- Covers a motor's terminal box. It keeps out coolant spray (IP65), and must be earthed through its seat. Datum: its joint face, upward positive.
- Box rim: 174 x 160 mm, corners 8 radius, walls from 4 mm. A gasket lies on it.
- Four metal stops, 10 dia, on a 162 x 147 pattern, carry the lid 1.6 mm above the rim. Each has an M5 thread 12.5 deep.
- Inside, a loop of cable rises to 5.3 above the joint.
- The machine leaves 39 mm above the joint.
- Electricians open it with a hex key; tools and swarf fall on it.
- Make 1,000 a year.

The lid needs height for the cable, a flat joint and solid corners for its screws. A gravity die casting in A356 gives all three, with 3° of draft and only the joint faced. Bare metal on the four stops makes the earth path.

The plate is 180 x 164, so it overhangs the box by 3 and 2 mm and sheds water past the gasket. A crown 16.5 high with a 4 mm top leaves 12.5 mm inside, 7 more than the cable needs.

Solid bosses at the corners take the M5 screws. Counterbores 10 across and 7 deep sink the heads 2 mm below the top, out of the way of knocks. The 9.5 mm left under each head lets a 20 mm screw reach 10.5 into its thread. The crown's edges are rounded by 3.

The model, in build123d:

```python
"""Lid."""

from build123d import *

CLEAR = {2.5: 2.9, 3: 3.4, 4: 4.5, 5: 5.5, 6: 6.6, 8: 9, 10: 11}
BOX_WALL = 4
LID_SCREWS = (162, 147)
LID_W, LID_L, LID_RIM_T, LID_H, LID_RADIUS = 180, 164, 4.5, 16.5, 9
CROWN_W, CROWN_L, CROWN_EDGE, LID_BOSS_D, LID_COUNTERBORE, LID_COUNTERBORE_DEPTH, LID_DRAFT = 169, 154, 3, 16, 10, 7, 3


def rounded_box(width, length, radius, x=0, y=0, z=0):
    with BuildSketch(Plane.XY.offset(z)) as shape:
        with Locations((x, y)):
            RectangleRounded(width, length, radius)
    return shape.sketch


def lid_casting(stock=0):
    """The lid as cast, with stock under its rim."""
    with BuildPart() as lid:
        extrude(rounded_box(CROWN_W, CROWN_L, 6, z=LID_RIM_T), LID_H - LID_RIM_T, taper=LID_DRAFT)
        fillet(lid.edges().group_by(Axis.Z)[-1], CROWN_EDGE)
        extrude(rounded_box(LID_W, LID_L, LID_RADIUS, z=-stock), LID_RIM_T + stock, taper=LID_DRAFT)
        fillet(lid.edges().filter_by_position(Axis.Z, LID_RIM_T - 0.01, LID_RIM_T + 0.01).filter_by(lambda e: abs(e.center().X) > CROWN_W / 2 + 1 or abs(e.center().Y) > CROWN_L / 2 + 1), 1.5)
        with BuildSketch(Plane.XY.offset(LID_RIM_T - 1)):
            with GridLocations(*LID_SCREWS, 2, 2):
                Circle(LID_BOSS_D / 2 - 0.8)
        extrude(amount=LID_H - LID_RIM_T + 1, taper=LID_DRAFT)
        with BuildSketch(Plane.XY.offset(-stock)) as room:
            Rectangle(CROWN_W - 2 * BOX_WALL, CROWN_L - 2 * BOX_WALL)
            with GridLocations(LID_SCREWS[0] + 20, LID_SCREWS[1] + 20, 2, 2):
                RectangleRounded(20 + LID_BOSS_D, 20 + LID_BOSS_D, 3, mode=Mode.SUBTRACT)
            fillet([v for v in room.vertices() if abs(v.X) > CROWN_W / 2 - BOX_WALL - 0.01 or abs(v.Y) > CROWN_L / 2 - BOX_WALL - 0.01], 2.5)
        extrude(amount=LID_H - BOX_WALL + stock, taper=LID_DRAFT, mode=Mode.SUBTRACT)
        fillet(lid.edges().filter_by_position(Axis.Z, LID_H - BOX_WALL - 0.01, LID_H - BOX_WALL + 0.01), 1.5)
    return lid.part


with BuildPart() as lid:
    add(lid_casting())
    with Locations((0, 0, LID_H)), GridLocations(*LID_SCREWS, 2, 2):
        CounterBoreHole(CLEAR[5] / 2, LID_COUNTERBORE / 2, LID_COUNTERBORE_DEPTH, LID_H)

result = lid.part
```
